A mincer is clamped to tables 15 to 40 mm thick by a screw turned by hand from below. Take the table's top as datum, downward positive.

The housing has an M8 threaded boss, 25 mm long, from 55 to 80 mm. On top of the screw sits a loose dished pad, 7 mm high in all. Its floor is 3 mm thick with a 5.3 mm hole, and its rim stands 4 mm above the floor to meet the table. The pad must stand still while the screw turns, and must not come off. Nothing may touch the table inside the rim.

An enthusiastic user reaches 1,800 N, without a tool. The screw is outside the meat's path but gets wet. The pad is fitted after the screw is in the housing. Yearly number: 20,000.

For a 15 mm table the screw must stand 33 mm out of the boss, so it needs at least 58 mm of thread. I give it 63 mm, which closes down to 10 mm.

It is one 8 mm rod of C10C, soft enough to bend and flare, nickel plated. Reaching 1,800 N takes about 0.2 × 1,800 N × 8 mm = 2.9 N·m. The lower end is therefore bent into a triangular loop about 41 mm wide, with 8.5 mm bend radii.

The tip is turned to a 5 mm spigot, 3.1 mm long, on which the 3 mm floor turns freely. Above that it is hollow with a 0.5 mm wall. Once the pad is on, that lip is flared to 6.8 mm. It ends 4.3 mm above the shoulder, 2.7 mm below the table.

The shoulder under the pad is small: 1,800 N on 16 mm² is about 110 MPa. Steel bears it, but it will polish with use.

The model, in FreeCAD:

```python
"""Clamp screw."""

import math
import FreeCAD as App
import Part
from FreeCAD import Vector

CLAMP_M = 8
POINT = math.tan(math.radians(20))  # depth of a 140 degree drill point, over its radius
ROD_D = 8
LOOP_ANGLE = 48
LOOP_LEG = 14.5
LOOP_R, LOOP_END = 8.5, 10.5  # the tightest bend that the rod bears, and an end that stops short of the shank
CLAMP_THREAD, CLAMP_NECK, SPIGOT_D, SPIGOT_L = 63, 1, 5, 3.1  # tip
FLARE, HOLLOW_D, HOLLOW_Z = 0.9, 4, 3  # the tip is hollow above the pad, and flared over it


def polar(r, angle):
    return Vector(r * math.cos(math.radians(angle)), 0, r * math.sin(math.radians(angle)))


def loop_bar():
    """Length of the straight at the bottom of the loop, which is centred on the shank."""
    d = polar(1, LOOP_ANGLE)
    c, s = d.x, d.z
    return 2 * (LOOP_R * (1 - c) + LOOP_LEG * s - LOOP_R * c)


def clamp_loop():
    """The neck below the thread, and the loop bent from the same rod."""
    start = Vector(0, 0, -CLAMP_THREAD)
    position = Vector(0, 0, -CLAMP_THREAD - CLAMP_NECK)
    edges = [Part.LineSegment(start, position).toShape()]
    heading = -90
    for bend, straight in ((-LOOP_ANGLE, LOOP_LEG), (90 + LOOP_ANGLE, loop_bar()), (90 + LOOP_ANGLE, LOOP_END)):
        chord = 2 * LOOP_R * math.sin(math.radians(abs(bend) / 2))
        half_chord = 2 * LOOP_R * math.sin(math.radians(abs(bend) / 4))
        middle = position + polar(half_chord, heading + bend / 4)
        bend_end = position + polar(chord, heading + bend / 2)
        edges.append(Part.Arc(position, middle, bend_end).toShape())
        heading += bend
        position = bend_end + polar(straight, heading)
        edges.append(Part.LineSegment(bend_end, position).toShape())
    profile = Part.Wire(Part.Circle(start, Vector(0, 0, 1), ROD_D / 2).toShape())
    return Part.Wire(edges).makePipeShell([profile], True, False)


def shank():
    """Thread and flared, hollow tip; the shoulder that carries the pad lies on z = 0."""
    r, bore, root, wall = SPIGOT_D / 2, HOLLOW_D / 2, SPIGOT_L + FLARE, (SPIGOT_D - HOLLOW_D) / 2
    points = [
        (-CLAMP_THREAD, 0),
        (-CLAMP_THREAD, CLAMP_M / 2),
        (-0.5, CLAMP_M / 2),
        (0, CLAMP_M / 2 - 0.5),
        (0, r),
        (SPIGOT_L, r),
        (root, r + FLARE),
        (root + 0.6 * wall, r + FLARE - 0.6 * wall),
        (SPIGOT_L + 0.4 * wall, bore),
        (HOLLOW_Z, bore),
        (HOLLOW_Z - POINT * bore, 0),
    ]
    outline = Part.makePolygon([Vector(x, 0, z) for z, x in points + points[:1]])
    return Part.Face(outline).revolve(Vector(0, 0, 0), Vector(0, 0, 1), 360)


result = shank().fuse(clamp_loop()).removeSplitter()
Part.show(result)
```
